Ten heater pads, one for each microscope slide, need a common support that holds them level and keeps their heat from the machine. 1,200 a year.

Datum: floor of the drip tray it stands in, and the line of the ten pad screws; positive is the low side of a 5° tilt.

- Pads at 33 mm pitch, up to 100 °C. Each has a foot 7 × 50 mm, centred on the line, 38 mm above the floor.
- An M4 screw rises through the floor into each pad. A gasket strip 14 mm wide and 1.5 mm thick seals these holes and wants 20% squeeze.
- Each pad is pressed down with 7.6 N.
- Slides end at +30 mm, undersides at 48.5 mm. The last drop must be drawn off there. A cover tile on each slide runs on past this end, its underside at 49.5 mm.
- A slide tray above comes down to 41 mm, with openings 8 mm wide from +26 to +34.5 mm at each slide. The rail that carries it on the low side comes down to 32 mm, from +38.3 mm outward.
- Heater leads drop beside each pad at −21 mm and leave at one end.
- Tray floor: 329 mm long, from −46 to +92 mm.

The support must stay stiff at 100 °C, conduct little heat and stand wet chemicals. Glass-filled PPS does all three, and its detail suits injection moulding.

It is an open-bottomed box, 326 × 69.5 mm and 38 mm high, with walls and top 2.5 mm thick. The hollow saves material, cools evenly and gives the leads a covered route. The walls taper 0.8 mm for release.

A boss under each pad surrounds its screw and presses on the gasket. The bosses stop 1.2 mm above the floor, so when the outer wall lands, the 1.5 mm gasket is squeezed by a fifth.

At each slide's end a thin post rises through the tray's opening to 49 mm. It stands 0.8 mm from the glass, close enough to wick off the hanging drop, and a 3.5 mm drain lies beside it. The drain is 4.5 mm uphill of the post, so fluid that misses it runs over the box's low edge into the same tray. A second 3.5 mm hole passes the leads. Three notches on the low side let fluid out, and one taller notch in the end lets the leads out.

CAD program (CadQuery, mm):

```python
"""Heater bed. Carries the ten pads clear of the drip tray; a wicking post and a drain lie at the end of each slide. Fluid leaves by three notches on the low side,
the leads by one in the end. The bosses squeeze the gasket by a fifth. The pads are bedded in sealant, which is not drawn. The tray's floor is at z = 102, the line of the pad screws at y = -23"""

import cadquery as cq

CLEAR = {2.5: 2.9, 3: 3.4, 4: 4.5, 5: 5.5, 6: 6.6, 8: 9}  # clearance holes, ISO 273
SLIDE_PITCH = 33
SLIDES = [135 + SLIDE_PITCH * k for k in range(10)]
MIDDLE = sum(SLIDES) / len(SLIDES)
SLIDE_W = 161
BED_W = 95
THROW = 6
DROP = 2 * THROW  # how far the slide tray comes down
LIFT = 1.5
PAD_TOP, PAD_H, PAD_V = SLIDE_W - DROP + LIFT, 10.5, -23


def rect(u0, u1, v0, v1, radius):
    """A sketch of a rectangle with rounded corners."""
    centre = cq.Location(cq.Vector((u0 + u1) / 2, (v0 + v1) / 2, 0))
    return cq.Sketch().rect(u1 - u0, v1 - v0).vertices().fillet(radius).moved(centre)


def block(start, end, lower, upper):
    """A solid with straight flanks between two sketches."""
    rise = cq.Location(cq.Vector(0, 0, end - start))
    return cq.Workplane("XY", origin=(0, 0, start)).placeSketch(lower, upper.moved(rise)).loft(ruled=True)


def cones(v, start, d0, end, d1):
    """A tapered pin at each slide, d0 across at start and d1 at end."""
    cone = cq.Solid.makeCone(d0 / 2, d1 / 2, end - start)
    return (
        cq.Workplane("XY", origin=(0, 0, start))
        .pushPoints([(u, v) for u in SLIDES])
        .eachpoint(lambda loc: cone.moved(loc), True)
    )


def other_end(u):
    return 2 * MIDDLE - u


low, top = BED_W + 7, PAD_TOP - PAD_H
roof = top - 2.5

outside = block(
    low,
    top,
    rect(120.5, other_end(120.5), -55, 14.5, 10),
    rect(120.5 + 0.8, other_end(120.5) - 0.8, -55 + 0.8, 14.5 - 0.8, 10 - 0.8),
)
inside = block(
    low,
    roof,
    rect(123, other_end(123), -52.5, 12, 7.5),
    rect(123 + 0.8, other_end(123) - 0.8, -52.5 + 0.8, 12 - 0.8, 7.5 - 0.8),
)
drains = (
    cq.Workplane("XY", origin=(0, 0, roof))
    .pushPoints([spot for u in SLIDES for spot in ((u + 7, -44), (u, 4.5))])
    .circle(3.5 / 2)
    .extrude(top - roof)
)
lead_notch = (
    cq.Workplane("YZ", origin=(other_end(125), 0, 0))
    .polyline([(-36, low), (-35, low + 14), (-23, low + 14), (-22, low)])
    .close()
    .extrude(6)
)

bed = (
    outside
    .union(cones(9, top, 3, PAD_TOP + 0.5, 2.4))
    .cut(inside)
    .union(cones(PAD_V, low + 1.2, 8.6, roof, 9.4))
    .cut(cones(PAD_V, low, CLEAR[4] + 0.8, top, CLEAR[4]))
    .cut(drains)
    .cut(lead_notch)
)
for u in (MIDDLE - 110, MIDDLE, MIDDLE + 110):
    notch = (
        cq.Workplane("XZ", origin=(0, 16, 0))
        .polyline([(u - 7, low), (u - 6, low + 4), (u + 6, low + 4), (u + 7, low)])
        .close()
        .extrude(6)
    )
    bed = bed.cut(notch)

result = bed
```
